- The sloping lower rear panel of a rover model's hold. It closes the gap between back plate and floor.
- Datum: middle of its upper edge, on the inner face; distances run down the slope, which lies at 45°.
- Side walls, 3 mm thick, stand against its inner face, with outer faces 35 mm apart. Their tabs come through square to the slope: 3.1 mm wide at 6.3 and 3.9 mm wide at 16.5, each 3 mm long.
- The back plate ends 0.2 mm above the datum edge. The floor's rear edge lies 21.9 mm down.
- A hand pushing the model along may press the middle with 25 N.
- Seen from behind, it should pass for an engine cover with cooling openings.
- Ordinary dry rooms; builder uses neither glue nor tools.
- One per model, 20,000 a year.

This is a 35 × 21.9 mm plate spanning two walls, laser-cut from 3 mm birch plywood. Four edge notches, 3 mm deep, take the wall tabs with 0.1 mm of squeeze, and the tabs end flush with the outer face.

The cooling openings decide its strength. Two louvres 24.4 mm wide and a grille of six cells are all 2.35 mm high, which the laser can cut. On the centre line they leave 21.9 − 4 × 2.35 = 12.5 mm of wood. With 25 N in the middle of a 32 mm span, shared by all of it, the stress is 200 / (12.5 × 9 / 6) = 11 MPa. A fingertip may bear only on the three narrow bars in the middle, together 2.9 mm of wood: 200 / (2.9 × 9 / 6) = 46 MPa. Three-ply birch stands some 60 MPa along its face grain, so that grain must run from wall to wall; the other way, the bars would snap. A fingernail on one of the narrow bars between louvres is a harsher load, and that is accepted for the look.

Two 1.5 mm holes suggest bolts. The frame lines are scored 0.3 mm deep on the outer face.

CAD program (CadQuery, mm):

```python
"""Tail plate. Drawn from the knee, which is its upper edge, with y up the slope."""

from math import atan2, degrees, hypot
import cadquery as cq

T = 3.0  # sanded three-ply, gauged for each batch
KERF = 0.15  # a slit is one pass of the beam; measured for each batch, because it sets every press fit
PLAY = 0.2
TAB = 3.0
WIDE_TAB = 3.8
PANE = 2.35  # panes and louvres that are nearly this wide are opened to it
BOLT = 1.5
SCORE = 0.3  # the closed slits that mark panel seams are scored this deep on the outer face
FACE = cq.Plane(origin=(0, 0, T))
SIDES = (1, -1)  # right, left, as seen from behind
WHEEL_R = 11.4
AXLE_Z = WHEEL_R
BEAM_Z = AXLE_Z - T / 2
SPACER_Z = BEAM_Z + T + PLAY / 2
CHASSIS_Z = SPACER_Z + T
FLOOR_Z = CHASSIS_Z + T
SILL_Z = FLOOR_Z + T
HALF = 17.5
WALL_BACK = 39.5
KNEE_Z = 37.5
FLOOR_BACK = WALL_BACK - (KNEE_Z - SILL_Z)  # the tail slopes at 45 degrees
TAIL_LENGTH = hypot(WALL_BACK - FLOOR_BACK, KNEE_Z - SILL_Z)
TAIL_TABS = [(6.3, TAB), (16.5, WIDE_TAB)]  # down the slope from the knee
GRILLE_ROW = 3.05
GRILLE_BAR = 0.9
TAIL_GRILLE, TAIL_GRILLE_PITCH = -16.4, 5.5


def line(body, *points):
    """The track of the beam, one kerf wide."""
    for (ax, ay), (bx, by) in zip(points, points[1:]):
        slit = (
            cq.Workplane(FACE)
            .center((ax + bx) / 2, (ay + by) / 2)
            .slot2D(hypot(bx - ax, by - ay) + KERF, KERF, degrees(atan2(by - ay, bx - ax)))
            .extrude(-SCORE)
        )
        body = body.cut(slit)
    return body


def holes(diameter, *places):
    return cq.Workplane("XY").pushPoints(places).circle(diameter / 2).extrude(T)


def mortises(*places, size=(T, T)):
    return cq.Workplane("XY").pushPoints(places).rect(*size).extrude(T)


def grille(x, y, pitch):
    return (
        cq.Workplane("XY")
        .center(x, y)
        .rarray(pitch, GRILLE_ROW, 3, 2)
        .rect(pitch - GRILLE_BAR, PANE)
        .extrude(T)
    )


def grille_frame(body, x, y, pitch):
    half = (3 * pitch - GRILLE_BAR) / 2
    for side in SIDES:
        body = line(body, (x + side * (half + 1.2), y - 2.4), (x + side * (half + 1.2), y + 2.4))
    return line(body, (x - half, y - 3.6), (x + half, y - 3.6))


louvre = (24.4, PANE)
part = cq.Workplane("XY").center(0, -TAIL_LENGTH / 2).rect(2 * HALF, TAIL_LENGTH).extrude(T)
for down, width in TAIL_TABS:
    part = part.cut(mortises((-HALF, -down), (HALF, -down), size=(2 * T, width)))
part = part.cut(mortises((0, -8.0), size=louvre))
pane = mortises((0, -11.5), size=louvre).edges("|Z and <Y").fillet(1.9)
part = (
    part.cut(pane)
    .cut(grille(0, TAIL_GRILLE, TAIL_GRILLE_PITCH))
    .cut(holes(BOLT, (-11.7, -16.8), (11.7, -16.8)))
)
part = grille_frame(part, 0, TAIL_GRILLE, TAIL_GRILLE_PITCH)
part = line(part, (-11.6, -3.6), (-10.1, -5.5), (10.1, -5.5), (11.6, -3.6))

result = part
```
